Please design the piece that carries the outer bearing of a track drive shaft on a 4 mm aluminium side plate.

Datum is the plate's inner face, on the shaft axis. The plate has a 28.3 mm hole there, and two 4.5 mm holes 19 mm either side of the axis. The bearing has its own seals, is 28 mm outside and 8 mm wide, and sits from 3 to 11 mm inboard. It pushes sideways with 320 N from the belt.

A 15 mm washer and a screw head turn with the shaft. They reach 1 mm outboard of the datum, and a fitter must get a key to them from outside. Within 55 mm of the axis, other rotating parts wider than 17 mm begin 14 mm inboard. Wash water and grit reach this place. The holder has to centre itself in the plate, because the shaft sets the plate's position at assembly. Quantity is 400 a year.

The catch here is that the plate's hole and the bearing are both about 28 mm. If the bearing seat ran right up to the plate, nothing would join the locating pilot to the body. The 3 mm between the bearing and the plate becomes a shoulder, bored 22 mm, and that ties the two together. The same bore passes the 15 mm washer and the fitter's key.

The body is 48 mm across and 12 mm deep, which leaves 2 mm to the rotating parts. Its 28 mm pilot goes through the full 4 mm of the plate. The wall round the bearing is 10 mm thick, enough for an M4 thread on each side with 3 mm of metal inside and outside it. Screws come through the plate.

I turn it from 6061 bar, with the bearing seat and its shoulder bored from one end.

The model, in FreeCAD:

```python
"""Bearing holder. z runs outboard along the shaft axis, and the plate's inner face lies at z = 263 (PLATE_X)."""

import FreeCAD as App
import Part
from FreeCAD import Vector

SIDES = (-1, 1)  # one screw on each side of the shaft axis
EDGE = 0.5  # lead-in on turned ends and seats
SEAT = 0.01
BEARINGS = {6000: (10, 26, 8, 15.1), 6001: (12, 28, 8, 17.1), 6002: (15, 32, 9, 20.4), 6003: (17, 35, 10, 22.8)}
PLATE_X = 263
PLATE_T = 4
HOLDER_PILOT, HOLDER_BOLT, HOLDER_SHOULDER = 28, 19, 3  # the bearing stops this far short of the plate, so that its shoulder joins the pilot to the body
OUTER_BEARING_X = PLATE_X - HOLDER_SHOULDER - BEARINGS[6001][2]
OUTER_BEARING_END = OUTER_BEARING_X + BEARINGS[6001][2]

start, end = OUTER_BEARING_X - 1, PLATE_X + PLATE_T
body, pilot, seat, bore = 48 / 2, HOLDER_PILOT / 2, (28 - SEAT) / 2, 22 / 2

# Half section (r, z)
BEARING_HOLDER = [
    (body - EDGE, start),
    (body, start + EDGE),
    (body, PLATE_X - EDGE),
    (body - EDGE, PLATE_X),
    (pilot, PLATE_X),
    (pilot, end - EDGE),
    (pilot - EDGE, end),
    (bore + EDGE, end),
    (bore, end - EDGE),
    (bore, OUTER_BEARING_END + EDGE),
    (bore + EDGE, OUTER_BEARING_END),
    (seat, OUTER_BEARING_END),
    (seat, start + EDGE),
    (seat + EDGE, start),
]

points = [Vector(r, 0, z) for r, z in BEARING_HOLDER]
profile = Part.Face(Part.makePolygon(points + points[:1]))
holder = profile.revolve(Vector(0, 0, 0), Vector(0, 0, 1), 360)

holes = [Part.makeCylinder(4 / 2, PLATE_X - start, Vector(e * HOLDER_BOLT, 0, start)) for e in SIDES]
holder = holder.cut(holes)

result = holder
Part.show(result)
```
